A caster's swivel has a ring of greased 6 mm balls on a 51 mm circle between a fixed plate and the turning crown of the fork, and it lives over dusty, mopped floors. Close the gap around those balls. Taking the crown's flat top as datum, the plate's underside is 5.5 mm above it. The crown is 66 mm across, with its upper edge rounded to 5 mm and two flats 31.4 mm from the axis, their normals 75° to either side of the trailing direction; the corners where the flats meet the round are eased to a 10 mm radius. The seal should turn with the crown, add little drag, and also fence in the loose balls while the head is assembled. Heights vary by a few tenths of a millimetre. 0 to 40 °C; 200,000 a year.

A soft lip can follow a gap that varies; a rigid ring can't. So this is one injection moulding in TPE, with a body that sits on the crown and a thin lip that touches the plate. The balls' grease reaches it, so the TPE must be an oil-resistant grade, such as a TPV; the common styrene-based grades swell in mineral oil.

The body is 3 mm thick, from 30 to 33 mm radius. That leaves 1.5 mm to the balls, close enough to fence them in. Its underside copies the crown's rounded shoulder and reaches 2.4 mm down it, which centres the ring. It also copies the two flats, and these make it turn with the fork.

The lip is about 0.6 mm thick and 2.8 mm high and leans outward, away from the balls, so dirt is wiped off rather than led in. Drawn free, it stands 0.4 mm into the plate and bends to that amount. The body's walls have 1° of draft, and the lip is flexible enough to be stripped from the cavity.

CAD program (CadQuery, mm):

```python
"""Dust seal. z is measured from the floor, so the crown's flat top is at z = 102; the fork trails toward +x."""

from math import radians, tan
import cadquery as cq

HEIGHT = 110
PLATE_T = 2.5
SEAL_D, SEAL_H, SEAL_WALL = 66, 5.5, 3
LIP_T, LIP_H, LIP_SQUEEZE = 0.8, 2.8, 0.4  # the lip leans outward, away from the balls, and wipes the plate
FORK_W = 45
CROWN_D = 66
CROWN_Z = 102
CROWN_R = 5
FACET_AT, FACET_ANGLE, CREASE_R = 31.4, 75, 10  # the cheeks drop straight, with no undercut
NOSE_Z = 92


def crown(inset, base):
    """The round head of the fork with its two flat cheeks, from the height base up."""
    height = CROWN_Z - inset - base
    return (
        cq.Workplane("XY", origin=(0, 0, base))
        .circle(CROWN_D / 2 - inset)
        .extrude(height)
        .polarArray(FACET_AT - inset + CROWN_D / 2, -FACET_ANGLE, 2 * FACET_ANGLE, 2)
        .rect(CROWN_D, CROWN_D)
        .cutBlind(height)
        .edges("|Z")
        .filter(lambda e: abs(e.Center().y) > FORK_W / 2)
        .fillet(CREASE_R - inset)
        .faces(">Z")
        .edges()
        .fillet(CROWN_R - inset)
    )


tip, outer = HEIGHT - PLATE_T + LIP_SQUEEZE, SEAL_D / 2
inner, root, draft = outer - SEAL_WALL, tip - LIP_H, SEAL_H * tan(radians(1))
seat = crown(0, NOSE_Z)
seal = (
    cq.Workplane("XZ")
    .polyline([(outer, root - SEAL_H), (outer + draft, root - LIP_T / 2), (inner + LIP_T, root), (outer, tip), (outer - LIP_T, tip),
               (inner, root), (inner + draft, root - SEAL_H)])
    .close()
    .revolve(360, (0, 0, 0), (0, 1, 0))
    .cut(seat)  # it sits all round on the crown's shoulder, and the cheeks turn it
)

result = seal
```
